- One of two long members that carry a small teaching robot's deck, wheel drives and rear support. 40,000 a year.
- Datum: the front end, on the member's centre line.
- M4 screws cross it vertically at 4, 20, 84 and 116 mm, and sideways at 60, 76, 140 and 156 mm.
- The deck lies 4 mm above the centre line, the gearboxes start 4 mm below it, and side plates lie 4 mm outside it.
- At 4 mm, the part held by the screw stands 8 mm above this member with nothing between. That screw must stay put without squeezing the gap shut.
- Children reuse it in their own builds on an 8 mm grid.
- Worst load: 50 N down, midway between supports 100 mm apart. Indoor use, bare hands.

The faces above, below and outside lead to an 8 × 8 mm bar, and the last screw at 156 to a length of 160. Constant section and many holes suit an extrusion in 6063-T6, sawn and cross-drilled. A 3.3 mm bore runs along it.

Holes of 4.2 mm follow the 8 mm grid, alternately from above and from the side. Two holes crossing at one place would leave only four corner posts. Alternating leaves two full walls, and gives each direction a 16 mm pitch that meets every screw listed.

At an upright hole the walls are 1.9 mm each: 50 N × 100 / 4 = 1,250 N mm over 40 mm³ gives 31 MPa, far below yield.

The first hole is tapped M4 instead. Its screw can be run down until the head meets the raised part, and a nut then locks it against the beam without pulling the gap together.

Sawing and drilling leave sharp edges, which could cut a child's bare hands. So the ends are deburred and chamfered by 0.3 mm, at the bore too, and both mouths of every hole are countersunk to 4.8 mm. This takes less than 2% off the 40 mm³ above, and the stress stays at about 31 MPa.

CAD program (build123d, mm):

```python
"""Side beam."""

from math import radians, tan
from build123d import *

GRID = 8  # toy-brick pitch
EDGE = GRID / 2
HOLE_D = 4.2
BEAM = 8
BEAM_BORE, BEAM_R = 3.3, 0.4
EDGE_BREAK = 0.3  # at the sawn ends and the holes' mouths, for bare hands
SIDE_BEAM_L = 160  # rear end
SIDE_BEAM_TAPPED = 1  # the front hole, whose screw holds the raised part
M4 = 4
ON_FLOOR = (Align.CENTER, Align.CENTER, Align.MIN)


def posts(points, d, z0, z1, angle=0.0, mode=Mode.ADD):
    """Round bosses or holes, d across at z0 and narrowing toward z1."""
    height = abs(z1 - z0)
    with Locations(*[Pos(x, y, z0) * Rot(0 if z1 > z0 else 180, 0, 0) for x, y in points]):
        if angle:
            Cone(d / 2, d / 2 - height * tan(radians(angle)), height, align=ON_FLOOR, mode=mode)
        else:
            Cylinder(d / 2, height, align=ON_FLOOR, mode=mode)


def holes(points, d, z0, z1, angle=0.0):
    posts(points, d, z0, z1, angle, Mode.SUBTRACT)


def beam_holes(length):
    """Where a beam is drilled from above, and where from the side."""
    places = [EDGE + k * GRID for k in range(round(length / GRID))]
    return places[0::2], places[1::2]


length = SIDE_BEAM_L
tapped = SIDE_BEAM_TAPPED

upright, across = beam_holes(length)
with BuildPart() as bar:
    with BuildSketch(Plane.YZ):
        RectangleRounded(BEAM, BEAM, BEAM_R)
        Circle(BEAM_BORE / 2, mode=Mode.SUBTRACT)
    extrude(amount=length)
    chamfer([edge for end in bar.faces().filter_by(Axis.X) for edge in end.edges()], EDGE_BREAK)
    for k, x in enumerate(upright):
        holes([(x, 0)], M4 if k < tapped else HOLE_D, -BEAM / 2, BEAM / 2)
    with Locations(*[(x, 0, 0) for x in across]):
        Cylinder(HOLE_D / 2, BEAM, rotation=(90, 0, 0), mode=Mode.SUBTRACT)
    # One countersink serves both mouths of every hole, the tapped one too
    with Locations(*[Pos(x, 0, 0) * Rot(turn, 0, 0) * Pos(0, 0, -BEAM / 2)
                     for places, turns in ((upright, (0, 180)), (across, (90, 270))) for x in places for turn in turns]):
        Cone(HOLE_D / 2 + EDGE_BREAK, HOLE_D / 2 - 0.2, EDGE_BREAK + 0.2, align=ON_FLOOR, mode=Mode.SUBTRACT)

result = bar.part
```
